In a two-stage wheel gearbox, this shaft takes torque from a large gear wheel and passes it to the output wheel, slowed 5.7 times; two gearboxes a robot and ten robots a year make 20. From its inboard end, 608 bearings sit at 0 to 7 and 43 to 50 mm, the driving gear wheel (bore 12, keyway 4 wide and 1.8 deep) at 9 to 19, and the output wheel, module 1 with 97 teeth and 16 wide, runs at 24 to 40 on an axis 57 mm away. It turns at 342 rpm in grease and carries 6.5 N·m when a road wheel locks.

Centres of 57 mm at module 1 ask for 17 teeth here. Their root circle is 14.5 mm, so a loose pinion on a 12 mm seat would have 1.25 mm of steel under its teeth. I therefore cut the teeth into the shaft itself.

The teeth run from 23 to 41 mm, 1 mm past the output wheel at each side. The 14 mm collar inboard and the 12 mm neck outboard both lie below the root circle, so the hob runs out freely. The collar also stops the gear wheel, which is pressed on 12.02 mm with a 4 mm key.

The shaft is turned from 42CrMo4, keyed and hobbed. The teeth are hardened, and the seats are ground in line afterwards. At 6.5 N·m the teeth push with 814 N, and the nearer bearing takes about 540 N of it. At the bearing's edge the 8 mm end sees 540 x 3.5 / 50 = 38 MPa.

The model, in build123d:

```python
"""Countershaft."""

import functools
import math
from build123d import *

SIDES = (1, -1)  # the two flanks of a tooth
PRESS = 0.02
SEAT = 0.006
LEAD_IN = 0.5
MODULE = 1
PINION_TEETH = 17
BACKLASH = 0.06
SMALL_BEARING = (8, 22, 7, 12.5)
FIRST_BORE = 12
FIRST_KEY = (4, 10, 2.5, 1.8)
COUNTER_STEPS = [(SMALL_BEARING[0] + SEAT, 7), (FIRST_BORE + PRESS, 19), (14, 23), (MODULE * (PINION_TEETH + 2), 41), (12, 43), (SMALL_BEARING[0] + SEAT, 50)]  # diameter, end
COUNTER_KEY_AT = 13


@functools.cache
def gear_section(teeth):
    """Involute teeth, 20 degrees; the first stands on the x axis."""
    pitch = MODULE * teeth / 2
    base, tip, root = pitch * math.cos(math.radians(20)), pitch + MODULE, pitch - 1.25 * MODULE
    involute = lambda r: math.tan(a := math.acos(min(base / r, 1))) - a
    half = lambda r: (math.pi * MODULE / 2 - BACKLASH) / (2 * pitch) + involute(pitch) - involute(r)
    polar = lambda r, a: (r * math.cos(a), r * math.sin(a))
    start = max(base, root)
    flank = (start, start + (tip - start) * 0.4, tip)
    edges, step = [], 2 * math.pi / teeth
    for a in (k * step for k in range(teeth)):
        for way in SIDES:
            edges.append(Edge.make_three_point_arc(*[polar(r, a + way * half(r)) for r in flank]))
            if start > root:
                edges.append(Edge.make_line(polar(root, a + way * half(start)), polar(start, a + way * half(start))))
        edges.append(Edge.make_line(polar(tip, a - half(tip)), polar(tip, a + half(tip))))
        edges.append(Edge.make_line(polar(root, a + half(start)), polar(root, a + step - half(start))))
    return Face(Wire.combine(edges)[0])


with BuildPart() as shaft:
    start = 0
    for d, end in COUNTER_STEPS:
        with BuildSketch(Plane.XY.offset(start)):
            add(gear_section(PINION_TEETH)) if d > MODULE * PINION_TEETH else Circle(d / 2)
        extrude(amount=end - start)
        start = end
    chamfer(shaft.edges().group_by(Axis.Z)[0] + shaft.edges().group_by(Axis.Z)[-1], LEAD_IN)
    with BuildSketch(Plane.YZ.offset(FIRST_BORE / 2 - FIRST_KEY[2])):
        with Locations((0, COUNTER_KEY_AT)):
            SlotOverall(FIRST_KEY[1], FIRST_KEY[0] - PRESS, rotation=90)  # P9
    extrude(amount=FIRST_KEY[0], mode=Mode.SUBTRACT)

result = shaft.part
```
